- Drives the hollow spindle of a welding positioner by an 06B-1 roller chain: pitch 9.525 mm, roller 6.35 mm, 5.72 mm between the inner plates.
- The driving sprocket has 16 teeth and turns at 22.5 rpm; the spindle should turn at 8 rpm with 75 N m.
- It slides on an 80 mm spindle seat with a key 8 x 7 x 20, sunk 4 mm into the spindle.
- Datum: rear face of the spindle's rear bearing. The sprocket bears on its inner ring, which reaches 89 mm in diameter; the seal outside that must not be touched.
- The chain's middle plane is 25.35 mm behind the datum.
- A locknut presses on the sprocket 28 mm behind the datum.
- 600 a year; oiled once a year, some dust.

The speeds give the teeth: 16 x 22.5 / 8 = 45. The pitch radius is 68.3 mm, so the chain pulls 75 / 0.0683 = 1.1 kN.

An 80 mm bore suits hollow bar, so I turn the blank from C45, mill the ISO 606 tooth gaps and broach the keyway. The tooth ring is 5.3 mm thick, to enter the 5.72 mm chain, and its tips are tapered on both sides to guide the chain on.

The ring sits at the rear end, which puts its middle on the chain's plane. The rest of the 28 mm is a hub that carries the locknut's force to the bearing. The hub is 96 mm across, which leaves 4.7 mm over the 3.3 mm keyway, and less only at the front edge. Its front edge has a 3.5 mm chamfer, which brings the face down to 89 mm and keeps it off the seal. The key bears with 52 MPa on its 12 mm of straight flank.

The model, in CadQuery:

```python
"""Spindle sprocket. Its rear face, under the locknut, lies on z = 0; z runs forward to the bearing's rear face, the brief's datum, at z = 28."""

from math import cos, degrees, pi, radians, sin
import cadquery as cq

BEARING_D = 80
ABUTMENT_D = 89
CHAIN_PITCH = 9.525
ROLLER_D = 6.35
BIG_TEETH = 45
TOOTH_T, TOOTH_TIP, TOOTH_SIDE, TOOTH_TAPER, FLANK_L = 5.3, 2, 1, 4, 5
SPROCKET_L = 28
BIG_HUB = 96
BIG_KEY = (8, 7, 20, 4, 3.3)


def polar(radius, angle):
    return cq.Vector(radius * cos(radians(angle)), radius * sin(radians(angle)))


def pitch_radius(teeth):
    return CHAIN_PITCH / 2 / sin(pi / teeth)


HUB_EDGE = (BIG_HUB - ABUTMENT_D) / 2


def turned(*profile):
    return cq.Workplane("XZ").polyline(profile).close().revolve(360, (0, 0, 0), (0, 1, 0))


def tooth_gap(teeth):
    """ISO 606 gap on +x: the radius of the seat, where it meets the flank, and the flank's middle and outer end."""
    seat, flank, angle = 0.505 * ROLLER_D, 0.12 * ROLLER_D * (teeth + 2), 110 + 45 / teeth
    root = cq.Vector(pitch_radius(teeth), 0) + polar(seat, angle)
    centre = root + polar(flank, angle)
    sweep = degrees(FLANK_L / flank)
    return seat, root, centre - polar(flank, angle + sweep / 2), centre - polar(flank, angle + sweep)


def sprocket_profile(teeth, hub, bore, edge):
    tip = pitch_radius(teeth) + TOOTH_TIP
    return [(bore / 2, 0), (tip - TOOTH_TAPER, 0), (tip, TOOTH_SIDE), (tip, TOOTH_T - TOOTH_SIDE), (tip - TOOTH_TAPER, TOOTH_T),
            (hub / 2, TOOTH_T), (hub / 2, SPROCKET_L - edge), (hub / 2 - edge, SPROCKET_L), (bore / 2, SPROCKET_L)]


teeth = BIG_TEETH
hub = BIG_HUB
bore = BEARING_D
edge = HUB_EDGE
key = BIG_KEY

seat, root, middle, tip = tooth_gap(teeth)
gap = (
    cq.Workplane("XY")
    .moveTo(root.x, -root.y)
    .threePointArc((pitch_radius(teeth) - seat, 0), (root.x, root.y))
    .threePointArc((middle.x, middle.y), (tip.x, tip.y))
    .lineTo(tip.x, -tip.y)
    .threePointArc((middle.x, -middle.y), (root.x, -root.y))
    .close()
    .extrude(SPROCKET_L)
)
gaps = cq.Workplane("XY").polarArray(0, 0, 360, teeth).eachpoint(lambda loc: gap.val().moved(loc))
keyway = cq.Workplane("XY").box(bore / 2 + key[4], key[0], SPROCKET_L, centered=(False, True, False))

wheel = turned(*sprocket_profile(teeth, hub, bore, edge)).cut(gaps).cut(keyway)

result = wheel
```
